- Closes the rear of a hollow tail panel between two ribs, just ahead of a control surface, and ties the upper skin to the lower.
- Ribs: 3 mm thick, centres 286 mm apart.
- Skins: symmetrical about the chord plane, constant along the span. Measured forward from the trailing edge, their inner faces are 11.9 mm apart at 62.5, where the skins end, and 15.2 mm apart at 85.
- Control surface: hinged at 58, nose radius 6.7 mm. It must never touch.
- A servo opening in the lower skin begins at 88. A slot 6 mm wide for the control surface's horn, its middle 9.5 mm from the first rib's centre, runs from the lower skin's rear edge forward to 68; the web has no skin to glue to there.
- Load: about 13 N from the surface, shared with the ribs, plus the skins' tendency to buckle.
- Yearly need: 160.

With 13 N to carry, the web's real work is to hold two thin skins apart and together. A flat strip of 3 mm plywood is stiff enough, glues well along its edges and is laser-cut in nests.

It stands as far back as the control surface allows. The surface's nose reaches 64.7 mm from the trailing edge; the web's rear face is at 65.3, so 0.6 mm remains. Further forward it would leave more of each skin unsupported and come closer to the servo opening.

There the skins' inner faces are 12.3 mm apart. The strip is 12.2 mm high, sized at its rear face because the skins converge that way; glue fills the slightly larger gap in front. Its length of 282.8 mm leaves 0.1 mm for glue at each rib.

CAD program (CadQuery, mm):

```python
"""Tail web, drawn flat: x runs along the span from the first rib's centre, y is the height over the chord plane, and z points forward from the middle of the thickness, which stands 66.8 ahead of the trailing edge.

In the skins' functions y is 0 at the trailing edge and negative ahead of it.
"""

import math
import cadquery as cq

TAIL_WALL = 1.0
GLUE = 0.1  # glue line at a rib, frame or tube
TAPE_BED = 0.05
PLY = 3
TAIL_FOIL = 0.10  # thickness: NACA 0010
EDGE = 0.8  # half the thickness of a trailing edge
TAIL_WEB_Y = -66.8
TAIL_CHORD = 218
TAIL_FLAPS = (38, 381)
TAIL_LUGS = (24, 310)


def foil(chord, u):
    """Height of a symmetric four-digit NACA section at the fraction u of its chord."""
    half = 5 * TAIL_FOIL * (0.2969 * math.sqrt(u) - 0.126 * u - 0.3516 * u ** 2 + 0.2843 * u ** 3 - 0.1036 * u ** 4)
    return chord * half + EDGE * u


def height(y, inset):
    """Height over the chord plane at y, inset under the surface along its normal."""
    u = 1 + y / TAIL_CHORD
    z = foil(TAIL_CHORD, u)
    slope = (foil(TAIL_CHORD, u + 1e-5) - z) / (TAIL_CHORD * 1e-5)
    return z - inset / math.hypot(1, slope)


TAIL_RIBS = [x + lug for x in TAIL_FLAPS for lug in TAIL_LUGS]
ribs = TAIL_RIBS[:2]

start, end = ribs[0] + PLY / 2 + GLUE, ribs[1] - PLY / 2 - GLUE
top = min(height(TAIL_WEB_Y + way * PLY / 2, TAIL_WALL + TAPE_BED) for way in (1, -1))

result = (
    cq.Workplane("XY")
    .center((start + end) / 2 - ribs[0], 0)
    .box(end - start, 2 * top, PLY)
)
```
